The rear arms of our rescue drone need a beam that stands on the upper deck, a 1.5 mm sheet. Measure from the middle of its underside.

Each arm ends in a spigot 26 in diameter and 22 long behind a 28 shoulder. A 2.6 hole in the spigot's top, 16.5 behind the shoulder, takes a dog point. The shoulders lie 52.3 out, 11.7 ahead and 18.75 up. The arms point outward, 29° to the rear, and fall 4°. Cables come out of the spigots' inner ends. M3 screws come up through the deck at ±12 and ±33. The side plates' inner faces stand at ±61.3, with M4 screws 30 and 42 ahead, at 5.5 and 25.5 up.

A rotor pulls up with 70 N, 327 beyond the shoulder. Cooling air must pass the beam on its way to the tail. Fitters reach the arm's fixings from above only. We need 150 a year.

A rotor's 70 N at 327 gives 23 N m at each shoulder. In a bore 26 x 22 that is a peak pressure of about 11 MPa, so 6061-T6 is ample, and I mill the beam from one block.

All fixings sit within one low band, so a single outline 37.5 high does the whole job, with no steps. The bores start at mid-height and, with their 4° of tilt, keep about 4 of metal or more above and below. Each boss is slit 1.2 wide and closed by two M4 screws, and a dog-point screw clocks the root. All of them enter from above, and none crosses the cable bore.

Flanges 8 thick reach 46 forward for the side plates, which take the arms' bending out of the thin deck. The window, 44 x 21, passes the air. It starts 10.5 up because the deck's M3 holes are drilled 9 deep beneath it.

CAD program (build123d, mm):

```python
"""Rear beam."""

from math import cos, radians, sin
from build123d import *

SIDES = (1, -1)
UP = (0, 0, 1)
DOWN = (0, 0, -1)
RIGHT = (1, 0, 0)
STAND, HANG = (Align.CENTER, Align.CENTER, Align.MIN), (Align.CENTER, Align.CENTER, Align.MAX)
PITCH = {2: 0.4, 2.5: 0.45, 3: 0.5, 4: 0.7, 5: 0.8, 8: 1.25}
TAP_DRILL = {2: 1.6, 2.5: 2.05, 3: 2.5, 4: 3.3, 5: 4.2, 8: 6.8}
CLEAR = {2: 2.4, 2.5: 2.9, 3: 3.4, 4: 4.5, 5: 5.5}
LEAD_IN = 0.5


def facing(x, y, z, way):
    """A place on a face, its Z pointing out of the material: where a hole starts and a screw's head bears."""
    return Location(Plane((x, y, z), z_dir=way))


def sunk(places, depth):
    return [place * Pos(0, 0, -depth) for place in places]


def within(frames, places):
    return [frame * place for frame in frames for place in places]


HALF = 68
TAB_X = 63.3
DECK_T = 1.5
SIDE_T = 2
UPPER_Z = 319
FRAME_HALF = TAB_X - SIDE_T
RIB_YS = (0, 118)
PAYLOAD_Z = 233
FRONT_PAYLOAD_POST = 30
WEB_T = 6
BOSS_HALF = 16
JAW_HALF = 22
SPIGOT_D = 26
SPIGOT_L = 22
FRONT_WEB_Y, REAR_WEB_Y, FRONT_BOSS_Z, REAR_BEAM_H = -103, 118, (PAYLOAD_Z + FRONT_PAYLOAD_POST, 298), 37.5
REAR_BEAM_SCREWS = [facing(x, REAR_WEB_Y, UPPER_Z, DOWN) for x in (-33, -12, 12, 33)]
FLANGE_END, FLANGE_YS, FLANGE_THREAD, RIB_SIDE_ZS = 46, (30, 42), 7.2, (272, 304)  # a beam's flange for a side plate, measured from its web
FLANGE_HOLES = [(FRONT_WEB_Y + y, z) for y in FLANGE_YS for z in (272, 294)] + [(REAR_WEB_Y - y, z) for y in FLANGE_YS for z in (326, 346)]
SIDE_HOLES = [(y, z) for y in RIB_YS for z in RIB_SIDE_ZS]
FLANGE_SCREWS, SIDE_SCREWS = ([facing(s * TAB_X, y, z, (s, 0, 0)) for y, z in holes for s in SIDES] for holes in (FLANGE_HOLES, SIDE_HOLES))
DECK_TOP = UPPER_Z + DECK_T
FRONT_ARM = dict(y=-104, z=281, sweep=-37, rise=1.5, split=67, reach=356, fold=108)
REAR_ARM = dict(y=115, z=338, sweep=29, rise=-4, split=70, reach=309, fold=119)  # folded, it lies along the fuselage, inside the front arm
ROOT_D = 28
ROOT_SEAT = -88
PINCH_XS, PINCH_Y, PINCH_L, SLIT = (ROOT_SEAT - 5.5, ROOT_SEAT - SPIGOT_L + 5.5), 17.5, 25, 1.2  # two M4 screws across a slit clamp each root in its beam
SET_L = 6
DOG_L = 2


def arm_frame(arm, side):
    return Pos(side * HALF, arm["y"], arm["z"]) * Rot(0, 0, 90 - side * (90 - arm["sweep"])) * Rot(0, -arm["rise"], 0)


ARM_LIST = [(arm, side) for arm in (FRONT_ARM, REAR_ARM) for side in SIDES]
HANDS = (1, -1, -1, 1)  # 1: the arm folds, and its rotor turns, anticlockwise seen from above
SPLITS = [arm_frame(arm, side) * Pos(arm["split"], 0, 0) for arm, side in ARM_LIST]
KEY_SIDES = (-1, -1, 1, 1)  # the front roots' screws are reached from below, the rear ones' from above
SET_SCREWS = [split * facing(PINCH_XS[1], 0, s * (SPIGOT_D / 2 - DOG_L + SET_L), (0, 0, s)) for split, s in zip(SPLITS, KEY_SIDES)]
PINCH_SCREWS = [facing(*tuple((split * Pos(x, -hand * PINCH_Y, 0)).position)[:2], DECK_TOP + REAR_BEAM_H if s > 0 else FRONT_BOSS_Z[0], (0, 0, s))
                for split, hand, s in zip(SPLITS, HANDS, KEY_SIDES) for x in PINCH_XS]


def drill(places, d, depth, start=0):
    with Locations(*sunk(places, start)):
        Cylinder(d / 2, depth - start, align=HANG, mode=Mode.SUBTRACT)


def tap(places, m, depth):
    """A blind thread, with the tap drill three pitches deeper."""
    drill(places, m, depth)
    drill(places, TAP_DRILL[m], depth + 3 * PITCH[m])


def lead_in(places, d, size=LEAD_IN, beyond=0):
    """A bevel at the mouth of a bore."""
    with Locations(*sunk(places, size)):
        Cone(d / 2, d / 2 + size + beyond, size + beyond, align=STAND, mode=Mode.SUBTRACT)


def outline(points, plane=Plane.XY):
    """A sketch through corners (u, v) or (u, v, radius)."""
    with BuildSketch(plane) as sketch:
        Polygon(*[p[:2] for p in points], align=None)
        for p in points:
            if len(p) > 2:
                fillet(sketch.vertices().sort_by_distance((*p[:2], 0))[0], p[2])
    return sketch.sketch


def both_halves(points):
    """The corners of one half, and the same mirrored across the second axis."""
    return points + [(-p[0], *p[1:]) for p in points[::-1]]


def prism(points, plane, start, end, mode=Mode.ADD):
    extrude(outline(points, plane.offset(start)), end - start, dir=plane.z_dir, mode=mode)


def beam_plan(arm, web_y):
    """A beam seen from above: the web, and at each end the boss that takes an arm root, with its clamp's jaws on one side and its flange for a side plate on the other."""
    c, s = cos(radians(arm["sweep"])), sin(radians(arm["sweep"]))
    out, face = (1 if s > 0 else -1), arm["split"] + ROOT_SEAT + 1.2

    def corner(along, aside):
        return HALF + along * c - aside * out * s, arm["y"] + along * s + aside * out * c

    inner_y, outer_y, heel, toe = web_y - out * WEB_T / 2, web_y + out * WEB_T / 2, corner(face - SPIGOT_L - 1.2, -BOSS_HALF), corner(face, JAW_HALF)
    root, neck = (heel[0] - (inner_y - heel[1]) * s / c, inner_y), (toe[0] + (outer_y - toe[1]) * c / s, outer_y)
    flange = [(FRAME_HALF, toe[1] - (FRAME_HALF - toe[0]) * c / s, 1.5), (FRAME_HALF, web_y - out * FLANGE_END, 1.5), (FRAME_HALF - 8, web_y - out * FLANGE_END, 3)]
    half = [(*neck, 8.5), (*toe, 2), *flange, (*heel, 3), (*root, 8.5)]
    return both_halves([(p[0], p[1] - web_y, *p[2:]) for p in half])


SOCKET_DEPTH, SEAT_D, SEAT_BEVEL, BEAM_THREAD, PINCH_THREAD, WINDOW_REACH = SPIGOT_L + 3, ROOT_D + 1, 0.3, 7.5, PINCH_L + 1.2, 8


def slit_frame(split):
    """Level, on a root's axis in the middle of its spigot: X runs along the arm."""
    (x, y, z), along = (split * Pos(ROOT_SEAT - SPIGOT_L / 2, 0, 0)).position, Plane(split).x_dir
    return Location(Plane((x, y, round(2 * z) / 2), x_dir=(along.X, along.Y, 0), z_dir=UP))


def jaw_depth(split, pinch):
    """From a pinch screw's head to the middle of its slit."""
    return abs(slit_frame(split).position.Z - pinch.position.Z)


def root_sockets(splits, hands, dogs, pinches):
    """Bores and seats for two arm roots, each slit to the beam's window, with the holes of their screws."""
    seats = [split * facing(ROOT_SEAT, 0, 0, RIGHT) for split in splits]
    drill(seats, SPIGOT_D, SOCKET_DEPTH)
    drill(seats, SEAT_D, 0, -4)
    lead_in(seats, SPIGOT_D, SEAT_BEVEL, beyond=2.6)
    drill(dogs, 4, SET_L, -2)
    tap(pinches, 4, PINCH_THREAD)
    drill(pinches, CLEAR[4], jaw_depth(splits[0], pinches[0]))
    with Locations(*[slit_frame(split) * Pos(0, -hand * JAW_HALF, 0) for split, hand in zip(splits, hands)]):
        Box(SPIGOT_L + 12, 2 * JAW_HALF, SLIT, mode=Mode.SUBTRACT)


REAR_BEAM = Pos(0, REAR_WEB_Y, DECK_TOP)
REAR_FLANGE_TAPS = within([REAR_BEAM.inverse()], sunk(FLANGE_SCREWS[8:], SIDE_T))
REAR_BEAM_TAPS = within([REAR_BEAM.inverse()], sunk(REAR_BEAM_SCREWS, DECK_T))
REAR_ROOTS, REAR_SET_TAPS, REAR_PINCHES = (within([REAR_BEAM.inverse()], places) for places in (SPLITS[2:], SET_SCREWS[2:], PINCH_SCREWS[4:]))
REAR_WINDOW = ((44, 21, 6), 21)


def beam_window(size, z):
    with BuildSketch(Plane.XZ) as window:
        with Locations((0, z)):
            RectangleRounded(*size)
    return window.sketch


with BuildPart() as beam:
    prism(beam_plan(REAR_ARM, REAR_WEB_Y), Plane.XY, 0, REAR_BEAM_H)
    extrude(beam_window(*REAR_WINDOW), WINDOW_REACH, both=True, mode=Mode.SUBTRACT)
    root_sockets(REAR_ROOTS, HANDS[2:], REAR_SET_TAPS, REAR_PINCHES)
    tap(REAR_BEAM_TAPS, 3, BEAM_THREAD)
    tap(REAR_FLANGE_TAPS, 4, FLANGE_THREAD)

result = beam.part
```
